Growing rafts ride on two belts between side rails, and a robot lowers them on from above. This part keeps them in line.

Datum: lane centre line and belt top. The rails are 60 mm profiles; their inner faces stand 355 mm from the centre line, and their 10 mm slots run at z = 27 mm. A raft is 600 mm wide. Its upright flank runs from z = 26 to 94 mm; below z = 20 its foot is set in by 25 mm. Rafts are 1,200 mm long, travel at 200 mm/s, and may be set down 5 mm off centre or arrive slightly skewed.

A raft of 15 kg pushes sideways with 60 N at most. Wet foam must not be scraped. The guides sit every 690 mm on both rails, which makes 216 pieces a year.

Soft wet foam needs a slippery, smooth face, so I choose HDPE, sawn from bevelled strip, then drilled and countersunk.

The guide stands 53.5 mm off the rail. That puts its face 301.5 mm from the centre line and leaves the raft 1.5 mm on each side. It is 40 mm wide, centred on the slot, and its upper and lower edges are bevelled 8 mm high by 4 mm deep. The upper bevel catches a raft that comes down up to 5.5 mm off centre; the lower one makes the strip the same either way up.

Both ends are ramped at 45°, so a skewed raft slides in instead of catching. Of the 320 mm length, 213 mm is flat.

Two M8 countersunk screws, 160 mm apart, go into slot nuts. Their heads sit 0.5 mm under the face, where the foam can't touch them.

CAD program (CadQuery, mm):

```python
"""Raft guide. The origin lies on the rail's inner face, in the middle of its slot: 355 from the lane's centre line and 27 over the belts.
x runs along the rail, z toward the lane's centre line, and y upright."""

import cadquery as cq

CLEAR = {3: 3.4, 4: 4.5, 5: 5.5, 6: 6.6, 8: 9, 10: 11, 12: 13.5}
SUNK_HEAD = 2.24  # ISO 10642: head over thread diameter
PROFILE = 60
WIDE_GAUGE = 770
RAFT = (600, 1200, 100)
RAFT_PLAY, RAFT_GUIDE_BEVEL = 1.5, 8
RAFT_GUIDE = (320, 40, (WIDE_GAUGE - PROFILE - RAFT[0]) / 2 - RAFT_PLAY)
RAFT_GUIDE_SCREWS = 160


def symmetric(half):
    """A half outline at +x, continued by its mirror image."""
    return [*half, *[(-x, y) for x, y in half[::-1]]]


RAFT_GUIDE_SECTION = symmetric([(RAFT_GUIDE[1] / 2, 0), (RAFT_GUIDE[1] / 2, RAFT_GUIDE[2] - RAFT_GUIDE_BEVEL / 2), (RAFT_GUIDE[1] / 2 - RAFT_GUIDE_BEVEL, RAFT_GUIDE[2])])  # the bevel leads a raft in from above

length, width, height = RAFT_GUIDE
section = cq.Workplane("YZ").polyline(RAFT_GUIDE_SECTION).close().extrude(length, both=True)
guide = (
    cq.Workplane("XZ")
    .polyline(symmetric([(length / 2, 0), (length / 2 - height, height)]))
    .close()
    .extrude(width / 2, both=True)
    .intersect(section)
    .faces(">Z")
    .workplane(origin=(0, 0, height))
    .rarray(RAFT_GUIDE_SCREWS, 1, 2, 1)
    .cskHole(CLEAR[8], 2 * (SUNK_HEAD * 4 + 0.5), 90)
)

result = guide
```
